The job is a level seat for a 50 mm wide aluminium beam that reaches far out to one side of a lift.

Datum: x = 0 at the rear face of the upright below, y = 0 at its middle.
- The upright is 12 mm thick and 150 wide, with M4 threads in its top at x = 6, y = ±42.
- Two ribs, 8 thick, run forward to x = 79 at y = ±68, with M4 threads at x = 36 and 62.
- The beam lies along y. Its underside has two slots for M5 T-nuts, at x = 48.5 and 78.5, and is fixed from below.
- A 6 mm cable runs along y at x = 17.5 and must be held down at two places.
- At the top of the lift a handwheel, 100 mm in diameter about x = -46.5, stands level with this piece.
- The beam loads it with 33 N m about x.
- 200 a year; dusty workshop.

A plate of 95 x 150 x 8 mm covers the upright, the ribs and the beam's full width. The beam's four screws stand at y = ±45, so 33 N m becomes 367 N on each pair. Between the ribs that bends the plate with about 6 N m, some 7 MPa.

The six screws into upright and ribs are countersunk, which leaves the top flat for the beam and the cable. Two M4 threads at x = 27.5 take the cable's clips.

The handwheel would cut into the rear edge by 3.5 mm. An arc of 53 mm radius about its axis removes 6.5 mm there and leaves 3 mm of air.

The plate is 6061-T6, milled in two set-ups and anodised.

The part in build123d (millimetres):

```python
"""Shelf."""

from functools import cache
from math import dist
from build123d import *

CLEAR = {3: 3.4, 4: 4.5, 5: 5.5, 6: 6.6, 8: 9}
SINK = {3: 6.8, 4: 9.1, 5: 11.3, 6: 13.5}  # for ISO 10642 heads
BASE_H = 100
FOOT_T = 8
COLUMN_Z = BASE_H + FOOT_T
WHEEL_D = 100
FOOT_BUFFER_H = 5
LIFT_SET = 328
LIFT_Z = COLUMN_Z + FOOT_BUFFER_H + LIFT_SET
WING_X = 20.5
WING_T = 6
CARRIAGE_T = 20
CARRIAGE_X = WING_X + WING_T
BRACKET_X, BRACKET_L, BRACKET_T = CARRIAGE_X + CARRIAGE_T, 150, 12
BRACKET_Z, BRACKET_H = 6, 68
SHELF_W, SHELF_T, SHELF_Z = 95, 8, BRACKET_Z + BRACKET_H
SHELF_BOLTS_Y = (-42, 42)
WHEEL_ROOM = WHEEL_D / 2 + 3
GUSSET_Y = 68
GUSSET_TOP_BOLTS = (24, 50)
LEAD_CLIP_X = 74
LEAD_CLIP_Y = (24, 56)
MOUNT_T = 10
BEAM_AT = (110, MOUNT_T - BRACKET_L / 2, LIFT_Z + SHELF_Z + SHELF_T)  # x is the middle of the beam's width, counted from the handwheel's axis; y is the beam's near end
T_SLOT_X = 15
BEAM_BOLTS = [(s * T_SLOT_X, k * 45) for s in (-1, 1) for k in (-1, 1)]
CUT = Mode.SUBTRACT
FACING = {"+X": Rot(0, 90, 0), "-X": Rot(0, -90, 0), "+Y": Rot(-90, 0, 0), "-Y": Rot(90, 0, 0), "+Z": Rot(0, 0, 0), "-Z": Rot(180, 0, 0)}
SIDES = (-1, 1)


def on(facing, points, frame=Location()):
    """Places on a face that looks that way, each with z out of the face."""
    return [frame * Pos(*p) * FACING[facing] for p in points]


def about(size, middle=0):
    return middle - size / 2, middle + size / 2


def half_section(points):
    with BuildSketch(Plane.XZ) as section:
        Polygon(*points, align=None)
    return section.sketch


@cache
def turned(*points):
    """A solid of revolution about z through (radius, z) points."""
    with BuildPart() as piece:
        revolve(half_section(points), Axis.Z)
    return piece.part


def hole(places, *profile):
    with Locations(*places):
        add(turned((0, 0), *profile, *([(0, profile[-1][1])] if profile[-1][0] else [])), mode=CUT)


def drilled(places, d, deep):
    hole(places, (d / 2, 0), (d / 2, -deep))


def sunk(places, size, deep):
    hole(places, (SINK[size] / 2, 0), (CLEAR[size] / 2, (CLEAR[size] - SINK[size]) / 2), (CLEAR[size] / 2, -deep))


def rounded(points, radii):
    """A sketch through the points, with a radius at each corner."""
    with BuildSketch() as outline:
        Polygon(*points, align=None)
        for radius in sorted(set(radii) - {0}):
            chosen = [p for p, r in zip(points, radii) if r == radius]
            fillet([v for v in outline.vertices() if any(dist((v.X, v.Y), p) < 1e-4 for p in chosen)], radius)
    return outline.sketch


def plate_outline(u, v, radius):
    return rounded([(u[0], v[0]), (u[1], v[0]), (u[1], v[1]), (u[0], v[1])], [radius] * 4)


SHELF_SCREWS = [(BRACKET_T / 2, y) for y in SHELF_BOLTS_Y] + [(BRACKET_T + x, s * GUSSET_Y) for s in SIDES for x in GUSSET_TOP_BOLTS]

with BuildPart() as shelf:
    extrude(plate_outline((0, SHELF_W), about(BRACKET_L), 1), SHELF_T)
    drilled(on("+Z", [(-BRACKET_X, 0, SHELF_T)]), 2 * WHEEL_ROOM, SHELF_T)
    sunk(on("+Z", [(*p, SHELF_T) for p in SHELF_SCREWS]), 4, SHELF_T)
    drilled(on("+Z", [(BEAM_AT[0] - BRACKET_X + x, y, SHELF_T) for x, y in BEAM_BOLTS]), CLEAR[5], SHELF_T)
    drilled(on("+Z", [(LEAD_CLIP_X - BRACKET_X, y, SHELF_T) for y in LEAD_CLIP_Y]), 4, SHELF_T)

result = shelf.part
```
